Your piece closes the back of a flat reducer in a robot's wrist, and holds the outer bearing of its input shaft.

Count from the reducer's back face, positive outward. The reducer sits in a 90 mm bore, has a 50 mm opening in its back, and eight 3.4 mm through holes on an 84 mm circle for the screws that hold it to the wrist. Inside, a flange on the shaft turns at −7 mm. The bearing, a 688 of 8 × 16 × 5 mm, lies from −4 to +1 and must fix the shaft both ways. A pulley hub 10 mm across reaches its inner ring from outside. A belt and the pulley's rim sweep past from +2.3 mm. Two M3 spacers with 4 mm studs stand on your piece, 19 mm to each side of the axis, in line with two of the eight screw holes.

The bearing's load is about 210 N across and a light thrust either way, in grease. Make it 300 a year: two in each of 150 robots.

Only 2 mm are free outside the reducer, but the bearing is 5 mm wide. So the cover is a 2 mm disc with a boss that dips into the reducer's opening. It is turned from 6061-T6 bar, with disc and bearing seat true to each other.

The disc is 89.96 mm across and centres in the 90 mm bore. Eight holes let the reducer's own screws hold it. The boss is 46 mm across, which clears the 50 mm opening, and ends at −6.5 mm, 0.5 mm from the turning flange.

The bearing goes in from the inside, into a light press seat. A lip 1 mm thick stops it on the outside; its 13.5 mm hole lets the pulley's hub through. A groove for a snap ring, 16.8 mm across and 1.1 mm wide, shuts it in from behind, so thrust is held both ways without screws.

Two M3 threads for the spacers lie over the boss, where there is depth for them.

The model, in CadQuery:

```python
"""Input cover. z points outward, and the reducer's back face lies at z = 50."""

import math
import cadquery as cq

PITCH = {3: 0.5, 4: 0.7, 5: 0.8, 6: 1, 8: 1.25, 10: 1.5, 12: 1.75, 16: 2}
CLEARANCE = {3: 3.4, 4: 4.5, 5: 5.5, 6: 6.6, 8: 9, 10: 11, 16: 18}
BEARINGS = {"688": (8, 16, 5), "608": (8, 22, 7), "6801": (12, 21, 5), "6802": (15, 24, 5), "6002": (15, 32, 9), "6803": (17, 26, 5), "6805": (25, 37, 7), "6812": (60, 78, 10)}
FIT = 0.02
PRESS = 0.005
SEATS = {name: (outside - 2 * PRESS, width) for name, (_, outside, width) in BEARINGS.items()}
LEAD = 0.5  # lead-in chamfer
SPACER_STUD = 4

PLATE_ROW = [(z, 0, 0) for z in (-112, -49, -19, 19)]  # only the last two, for the spacers, are on this piece
UNIT_R, UNIT_Y, UNIT_SCREWS = 45, (33, 50), (8, 42)
WAVE_Y = (34, 40)
BELT_FLOOR = 52
INPUT_BOSS = (23, 43.5)
INPUT_LIP = 1
SNAP_RING = (14, 16.8, 1)
SNAP_GROOVE = 1.1


def tapped(size, engaged):
    """A blind thread for a screw that goes in so far, with the tap's lead and the drill's point."""
    depth, core = math.ceil(engaged + 1.6 * PITCH[size]), (size - PITCH[size]) / 2
    end = depth + 2 * PITCH[size]
    return (
        cq.Workplane("XZ")
        .polyline([(0, 0), (size / 2, 0), (size / 2, -depth), (core, -depth), (core, -end), (0, -end - core * math.tan(math.radians(20)))])
        .close()
        .revolve(360, (0, 0), (0, 1))
    )


WAVE_BEARINGS = (WAVE_Y[0] - 0.5 - BEARINGS["688"][2], BELT_FLOOR - INPUT_LIP - BEARINGS["688"][2])

boss, start = INPUT_BOSS
count, radius = UNIT_SCREWS

plate = (
    cq.Workplane("XY", origin=(0, 0, UNIT_Y[1]))
    .circle(UNIT_R - FIT)
    .extrude(BELT_FLOOR - UNIT_Y[1])
    .faces(">Z")
    .workplane(origin=(0, 0, BELT_FLOOR))
    .polarArray(radius, 0, 360, count)
    .hole(CLEARANCE[3])
)
seat = cq.Workplane("XY", origin=(0, 0, start)).circle(SEATS["688"][0] / 2).extrude(BELT_FLOOR - INPUT_LIP - start)
bore = cq.Workplane("XY", origin=(0, 0, start)).circle(13.5 / 2).extrude(BELT_FLOOR - start)
groove = cq.Workplane("XY", origin=(0, 0, WAVE_BEARINGS[1])).circle(SNAP_RING[1] / 2).extrude(-SNAP_GROOVE)

part = (
    cq.Workplane("XY", origin=(0, 0, start))
    .circle(boss)
    .extrude(UNIT_Y[1] - start)
    .union(plate)
    .cut(seat)
    .faces("<Z")
    .edges()
    .chamfer(LEAD)
    .cut(bore)
    .cut(groove)
)
for x, y, _ in PLATE_ROW[2:]:
    part = part.cut(tapped(3, SPACER_STUD).translate((x, y, BELT_FLOOR)))

result = part
```
